Each end of a flail rotor runs in a bearing housing that is screwed to the outside of a 4 mm side plate, and the plate needs backing on its inner face to hold those screws. About the rotor's axis, the housing has a 132 mm flange and a 76 mm register that passes through the plate and on inward; its four M8 screws lie on a 106 mm circle at 45° to the vertical and reach at least 8 mm past the plate. The rotor is lifted in from below before the housings are fitted, and its 30 mm shaft ends must pass to the centre; in use the joint sees about 2.5 kN radially at 2,800 rpm, among flying grass and grit, on 600 rotor ends a year.

Four millimetres of side plate is only half a screw diameter of thread. An 8 mm ring of S235 welded inside gives a full diameter, and no loose nuts among the flails. With 10 kN of clamp per screw and a friction of 0.15, four screws hold 6 kN against 2.5.

The ring matches the flange at 132 mm, and its bore of 76.3 mm clears the register. That leaves 9 mm of steel outside each tapped hole and nearly 11 mm inside.

The shaft has to arrive from below, so the ring is cut through at the bottom by a 34 mm slot, with 2 mm on each side of the shaft. The lower screws stay 16 mm clear of it. Both ends of the rotor come in this way, so both use the same piece. It is laser cut, tapped, welded and powder coated with the head.

CAD program (CadQuery, mm):

```python
"""Bearing ring."""

import cadquery as cq

HOUSING_D = 76
RING_T = 8
STUB_GAP = 34

result = (
    cq.Workplane("YZ")
    .circle(132 / 2)
    .circle((HOUSING_D + 0.3) / 2)
    .extrude(RING_T)
    # housing bolts
    .cut(
        cq.Workplane("YZ")
        .polarArray(53, 45, 360, 4)
        .circle(8 / 2)
        .extrude(RING_T)
    )
    # gap for the stub
    .cut(
        cq.Workplane("YZ")
        .center(0, -35)
        .rect(STUB_GAP, 70)
        .extrude(RING_T)
    )
)
```
